An X-ray detector tray (7 kg loaded) slides 600 mm out of this housing, which serves lying in a table or upright on a wall stand. Datum: field centre, underside; the tray leaves toward -y. 240 a year.

- Tray: 491.7 wide. Slides: 45 x 600, y -322 to 278, axis z 30, side space 12.7 to 13.5. Their M4 screws go outward at y -290, -30 and 200. The tray's M4 button screws are driven inward, from outside, at y -258, -62 and 168.
- Table: guide blocks at (±200, ±150), M3 on 15 x 20; rack, M4 at x 0 and ±230, y 60.
- Stand: M4 at x ±225, y -240 and 210.
- Lid: M3 from both sides at y -280 and 210, z 70.
- Cable: 16 mm grommet at (0, 40).

The slides set the width. The tray's 491.7 plus 13.1 a side, inside the allowed 12.7 to 13.5, gives 517.9 between the walls. One sheet folded to a U keeps both walls parallel with only two bends.

I use 3.04 mm 5052-H32, laser-cut and folded, 524 wide outside and 608 long, to hold the full slide. The walls are 78 high, so the lid's M3 threads at 70 have metal round them.

- The slides' screws end in M4 nuts pressed into 5.4 mm holes, since 3 mm of aluminium holds only four threads.
- Three 9 mm holes in each wall pass the heads and driver for the tray's screws. Without them the tray could not be fixed once it is in.
- Every pan carries the holes of table and stand alike. Spare holes cost seconds on the laser; a second kind of pan would halve the batch.

The model, in build123d:

```python
"""Bucky pan."""

import math
from functools import cache
from itertools import product as grid
from typing import NamedTuple
from build123d import *

SKIN = 1.52
SHEET = 3.04
CHANNEL = 4.76
PLATE = 6.35
STOUT = 7.94
BEND_R = {SKIN: 2, SHEET: 3.5, CHANNEL: 5, PLATE: 8}  # inside radius for each gauge
CABLE_HOLE_D = 16  # for a grommet
CLINCH_NUT = (5.4, 0.9, 7.9, 2)  # self-clinching M4: shank across and long, body across and high
PITCH = {3: 0.5, 4: 0.7, 5: 0.8, 6: 1, 8: 1.25, 10: 1.5, 16: 2, 20: 1.5}  # ISO 261, coarse; only M20 is a fine thread
CLEAR = {3: 3.4, 3.5: 4, 4: 4.5, 5: 5.5, 6: 6.6, 8: 9, 10: 11}  # ISO 273
SINK = 2.24  # ISO 10642 head, in diameters
DRILL_TIP = 0.3  # length of a drill's point, in diameters


class Guide(NamedTuple):
    """A profile rail and its block, ISO 12090."""

    width: float
    height: float
    screw: int
    head: float
    sink: float
    top: float
    gap: float
    block_w: float
    block_l: float
    body_l: float
    along: float
    across: float
    thread: float


G12 = Guide(12, 8, 3, 6, 4.5, 13, 3, 27, 34.7, 21.7, 15, 20, 3.5)


class Gear(NamedTuple):
    module: float
    teeth: int
    width: float

    @property
    def radius(self):
        return self.module * self.teeth / 2


BUCKY_GEAR = Gear(1, 60, 10)
BUCKY_GUIDE_Y, BUCKY_BLOCK_X = 150, 200
BUCKY_RACK_Y = 60
PAN_HALF = 262
PAN_Y = (-326, 282)
PAN_H = 78
SLIDE_T = 12.7
SLIDE_SHEET = 1.2
SLIDE_Y, SLIDE_RUNNER_Y, SLIDE_ACCESS_D = (-290, -30, 200), (-258, -62, 168), 9  # plain holes of the channel and of the runner
SLIDE_ROOM = SLIDE_T + 0.4
SLIDE_Z = 30
PAN_CABLE = (0, 40)
X, Y, Z = Vector(1, 0, 0), Vector(0, 1, 0), Vector(0, 0, 1)
SIDES = (-1, 1)
CUT = Mode.SUBTRACT
FROM_BASE = (Align.CENTER, Align.CENTER, Align.MIN)


def upright(y):
    """Sketch plane (x, z); it extrudes toward -y."""
    return Plane.XZ.offset(-y)


def corners(a, b):
    return list(grid((-a, a), (-b, b)))


def aim(point, way):
    """A place whose z axis points along way."""
    return Location(Plane(point, x_dir=Y if abs(way.X) > 0.9 else (X - way * way.X).normalized(), z_dir=way))


def blend(before, corner, after, radius):
    """Start, middle and end of the arc that rounds a corner."""
    a, b = (before - corner).normalized(), (after - corner).normalized()
    half = math.radians(a.get_angle(b)) / 2
    reach = radius / math.tan(half)
    return corner + a * reach, corner + (a + b).normalized() * radius * (1 / math.sin(half) - 1), corner + b * reach


def trace(points, closed):
    """Lines and arcs through corners (u, v) or (u, v, radius)."""
    at, stops = [Vector(*p[:2]) for p in points], []
    for k, p in enumerate(points):
        stops.append(blend(at[k - 1], at[k], at[(k + 1) % len(at)], p[2]) if p[2:] and p[2] else (at[k],))
    if all(len(stop) == 1 for stop in stops):
        return Wire.make_polygon(at, close=closed)
    with BuildLine() as line:
        for k, stop in enumerate(stops):
            if len(stop) > 1:
                ThreePointArc(*stop)
            after = stops[(k + 1) % len(stops)][0]
            if (closed or k + 1 < len(stops)) and (after - stop[-1]).length > 1e-4:
                Line(stop[-1], after)
    return line.wire()


def outline(*points):
    """A face inside corners (u, v) or (u, v, radius)."""
    area = sum(a[0] * b[1] - b[0] * a[1] for a, b in zip(points, points[1:] + points[:1]))
    return Face(trace(points if area > 0 else points[::-1], True))


def folded(points, gauge, radius=None):
    """Section of bent sheet: one skin runs through the points, the metal lies to their left."""
    radius, at = radius or BEND_R[gauge], [Vector(*p) for p in points]
    normals = [Z.cross((b - a).normalized()) for a, b in zip(at, at[1:])]
    near, far = [], []
    for p, a, b in zip(at, normals[:1] + normals, normals + normals[-1:]):
        q, turn = p + (a + b) * gauge / (1 + a.dot(b)), a.cross(b).Z
        near.append((p.X, p.Y, 0 if abs(turn) < 1e-6 else radius + gauge * (turn > 0)))
        far.append((q.X, q.Y, 0 if abs(turn) < 1e-6 else radius + gauge * (turn < 0)))
    return outline(*near, *far[::-1])


def boss(diameter, length, way, *points, mode=Mode.ADD):
    with Locations(*(aim(p, way) for p in points)):
        Cylinder(diameter / 2, length, align=FROM_BASE, mode=mode)


def bore(diameter, length, way, *points):
    boss(diameter, length, way, *points, mode=CUT)


class Screws(NamedTuple):
    """Like screws. Each place lies under a head, the shank along its -z. The thread starts after grip and runs through wall, or is blind."""

    kind: str
    d: float
    length: float
    grip: float
    wall: float
    places: list

    @property
    def name(self):
        if self[:2] in NUT_SIZES:
            return f"{self.kind} M{self.d}"
        return f"{self.kind} M{self.d}x{self.length}".replace("Tapping screw M", "Tapping screw ")

    def at(self, *frames):
        return self._replace(places=[frame * place for frame in frames for place in self.places])

    def within(self, frame):
        return self.at(frame.inverse())

    def only(self, *which):
        return self._replace(places=[self.places[k] for k in which])

    def __add__(self, other):
        return self._replace(places=self.places + other.places)


CAP = "Cap screw"
BUTTON = "Button screw"
SUNK = "Countersunk screw"
HEX_NUT, THIN_NUT, NYLON_NUT = "Nut", "Thin nut", "Nylon nut"
NUT_SIZES = {(HEX_NUT, 8): (13, 6.8), (THIN_NUT, 5): (8, 2.5), (THIN_NUT, 8): (13, 4), (THIN_NUT, 16): (24, 8), (THIN_NUT, 20): (30, 10), (NYLON_NUT, 5): (8, 6.2), (NYLON_NUT, 6): (10, 7)}  # flats, height
BLIND = 0


def screws(kind, d, length, grip, wall, way, points):
    return Screws(kind, d, length, grip, wall, [aim(p, -way) for p in points])


def down(depth):
    return Pos(0, 0, -depth) * Rot(180, 0, 0)


def clearance(*patterns):
    """Plain or countersunk holes for the patterns' shanks."""
    for s in patterns:
        with Locations(*(p * down(-1) for p in s.places)):
            Cylinder(CLEAR[s.d] / 2, s.grip + 1, align=FROM_BASE, mode=CUT)
        if s.kind == SUNK:
            with Locations(*(p * down(0) for p in s.places)):
                Cone(SINK * s.d / 2, CLEAR[s.d] / 2, (SINK * s.d - CLEAR[s.d]) / 2, align=FROM_BASE, mode=CUT)


def thread_depth(s):
    return s.wall or math.ceil(s.length - s.grip + 2 * PITCH[s.d])


def tapped(*patterns):
    """Threads at their major diameter; a blind one has its core drilled three pitches deeper."""
    for s in patterns:
        with Locations(*(p * down(s.grip) for p in s.places)):
            Cylinder(s.d / 2, thread_depth(s), align=FROM_BASE, mode=CUT)
        if s.wall == BLIND:
            core, deep = round(s.d - PITCH[s.d] + 0.001, 1), thread_depth(s) + math.ceil(3 * PITCH[s.d])
            with Locations(*(p * down(s.grip) for p in s.places)):
                Cylinder(core / 2, deep, align=FROM_BASE, mode=CUT)
            with Locations(*(p * down(s.grip + deep) for p in s.places)):
                Cone(core / 2, 0, DRILL_TIP * core, align=FROM_BASE, mode=CUT)


def clinch_holes(places):
    with Locations(*(place * down(0) for place in places)):
        Cylinder(CLINCH_NUT[0] / 2, SHEET, align=FROM_BASE, mode=CUT)


def flat(points, z):
    return [(x, y, z) for x, y in points]


def on_side(points, x):
    return [(x, y, z) for y, z in points]


def both_x(kind, d, length, grip, wall, half, points):
    """Screws that go inward from x = -half and x = half."""
    return screws(kind, d, length, grip, wall, X, on_side(points, -half)) + screws(kind, d, length, grip, wall, -X, on_side(points, half))


def block_screws(guide, length, grip):
    return screws(CAP, guide.screw, length, grip, guide.thread, -Z, flat(corners(guide.along / 2, guide.across / 2), guide.top + grip))


BUCKY_BLOCKS = [Pos(x, y, -G12.top) for x, y in corners(BUCKY_BLOCK_X, BUCKY_GUIDE_Y)]
BUCKY_BLOCK_SCREWS = block_screws(G12, 6, SHEET)._replace(kind=BUTTON)
BUCKY_RACK = Pos(0, BUCKY_RACK_Y + BUCKY_GEAR.width / 2, 0) * Rot(180, 0, 0)
BUCKY_RACK_SCREWS = screws(BUTTON, 4, 8, SHEET, 5.5, Z, [(x, BUCKY_GEAR.width / 2, -SHEET) for x in (-230, 0, 230)])
SLIDES = [Pos(side * (PAN_HALF - SHEET), 0, SLIDE_Z) * Rot(0, 90 - 90 * side, 0) for side in SIDES]
SLIDE_SCREWS = screws(BUTTON, 4, 8, SLIDE_SHEET, 0, X, [(-SLIDE_SHEET, y, 0) for y in SLIDE_Y])  # their heads lie inside the slide
TRAY_SCREWS = screws(BUTTON, 4, 8, SLIDE_SHEET + SLIDE_ROOM - SLIDE_T, 0, -X, [(SLIDE_SHEET - SLIDE_T, y, 0) for y in SLIDE_RUNNER_Y])
PAN_NUTS, TRAY_NUTS = ([place * down(s.grip + SHEET) for place in s.at(*SLIDES).places] for s in (SLIDE_SCREWS, TRAY_SCREWS))
PAN_LID_SCREWS = both_x(BUTTON, 3, 5, SKIN, SHEET, PAN_HALF + SKIN, [(y, PAN_H - 8) for y in (-280, 210)])
PAN_SCREWS = screws(BUTTON, 4, 10, SHEET, STOUT, -Z, flat(grid((-225, 225), (-240, 210)), SHEET))


@cache
def make_bucky_pan():
    with BuildPart() as pan:
        with BuildSketch(upright(PAN_Y[1])):
            add(folded([(-PAN_HALF, PAN_H), (-PAN_HALF, 0), (PAN_HALF, 0), (PAN_HALF, PAN_H)], SHEET))
        extrude(amount=PAN_Y[1] - PAN_Y[0])
        bore(CABLE_HOLE_D, SHEET, Z, (*PAN_CABLE, 0))
        bore(SLIDE_ACCESS_D, 2 * PAN_HALF, X, *((-PAN_HALF, y, SLIDE_Z) for y in SLIDE_RUNNER_Y))  # ways in for the runners' screws
        clinch_holes(PAN_NUTS)
        clearance(BUCKY_BLOCK_SCREWS.at(*BUCKY_BLOCKS), BUCKY_RACK_SCREWS.at(BUCKY_RACK), PAN_SCREWS)
        tapped(PAN_LID_SCREWS)
    return pan.part


result = make_bucky_pan()
```
